- Window in a sliding door of an enclosed router, between operator and cutter.
- The frame's opening is 520 mm wide and 854 mm high. Its bars have slots about 8 mm wide and 12 mm deep all round, and a rubber glazing strip lies in them.
- It must hold a broken 62 g cutter thrown at 16 m/s.
- The operator watches the cut through it.
- Plastic and glass dust; 10 to 40 °C. The frame is aluminium.
- 50 a year.

A thrown cutter brings 0.5 x 0.062 x 16² = 8 J. Glass or acrylic may shatter at that; polycarbonate gives way and holds, so it is the choice, though dust scratches it sooner. A sheet of 6 mm leaves room for the rubber strip on both faces in the 8 mm slot. The impact is still to be tested.

The pane is 538 x 872 mm and so enters each slot by 9 mm. The remaining 3 mm leave it room to grow: over 30 °C polycarbonate gains about 1.1 mm more than an aluminium frame of that height.

There are no holes, where cracks could start, because the slots hold it all round. The corners have a 5 mm radius. A router cuts the outline from sheet in one pass, with no tooling.

The model, in build123d:

```python
"""Door pane."""

from build123d import *

PANE_T = 6
PANE_HOLE = 9
PROFILE = 40
DOOR_W = 600
DOOR_RAIL_L = DOOR_W - 2 * PROFILE
DOOR_TOP = 1800
DOOR_RAIL_ZS = (830, 878, DOOR_TOP - PROFILE / 2 - 8)
PANE_GRIP = 9


def pierce(d, spots):
    with Locations(*spots):
        Circle(d / 2, mode=Mode.SUBTRACT)


def pane(width, height, holes=()):
    with BuildPart() as sheet:
        with BuildSketch():
            RectangleRounded(width, height, 5)
            if holes:
                pierce(PANE_HOLE, holes)
        extrude(amount=PANE_T)
    return sheet.part


DOOR_LIGHT = (DOOR_RAIL_L, DOOR_RAIL_ZS[2] - DOOR_RAIL_ZS[1] - PROFILE)

result = pane(*[size + 2 * PANE_GRIP for size in DOOR_LIGHT])
```
